- Carries coolant between two water necks on the same two-cylinder engine, in an unmanned helicopter.
- Datum: the mouth of the lower neck. The other is 170 mm straight above it, and both face the same way.
- Each neck takes a 28 mm round end, 37 mm deep. A gland nut on the pipe seals and holds it.
- Coolant at up to 1.2 bar and about 100 °C. The flow needs a bore of at least 22 mm.
- The engine shakes on rubber, but the necks don't move against each other.
- Room: 180 mm outward from the mouths.
- It must come out without the engine being moved.
- Three a year.

Both necks sit on one engine, so nothing has to flex and a rigid pipe can replace a hose and its clips. I bend a single U from 28 x 1.5 mm tube in stainless steel 304, which coolant doesn't rust. The bore is 25 mm. Pressure hardly matters: 0.12 MPa x 25 / (2 x 1.5) is 1 MPa.

The two bends have a 45 mm radius, 1.6 times the diameter, so they are made over a mandrel to keep the bore round. With the necks 170 mm apart, that leaves 80 mm of straight tube between them.

Each leg enters its neck by 37 mm and runs on straight for 78 mm outside it. The gland nuts can slide back along that length, and the whole U then pulls straight out. Its far side is 137 mm from the mouths.

The part in build123d (millimetres):

```python
"""Coolant pipe, drawn where it sits in the helicopter: the lower neck's mouth is at (92, -436, 615), both necks face +x, and z is up."""

import math
from build123d import *

PIPE_WALL = 1.5
PIPE_D, PIPE_BEND, PIPE_Y, PIPE_X, PIPE_Z = 28, 45, -436, (55, 215), (785, 615)


def bend_line(corners, radius):
    corners, edges = [Vector(c) for c in corners], []
    at = corners[0]
    for a, b, c in zip(corners, corners[1:], corners[2:]):
        u, v = (b - a).normalized(), (c - b).normalized()
        reach = radius * math.tan(math.radians(u.get_angle(v)) / 2)
        edges += [Edge.make_line(at, b - u * reach), Edge.make_tangent_arc(b - u * reach, u, b + v * reach)]
        at = b + v * reach
    return [*edges, Edge.make_line(at, corners[-1])]


def coolant_line():
    return [(PIPE_X[0], PIPE_Y, PIPE_Z[0]), (PIPE_X[1], PIPE_Y, PIPE_Z[0]), (PIPE_X[1], PIPE_Y, PIPE_Z[1]), (PIPE_X[0], PIPE_Y, PIPE_Z[1])]


corners = coolant_line()
radius = PIPE_BEND
d = PIPE_D
wall = PIPE_WALL

path = Wire(bend_line(corners, radius))
end = Plane(path @ 0, z_dir=path % 0)
ring = Face(Wire.make_circle(d / 2, end), [Wire.make_circle(d / 2 - wall, end)])
with BuildPart() as tube:
    sweep(ring, path)

result = tube.part
```
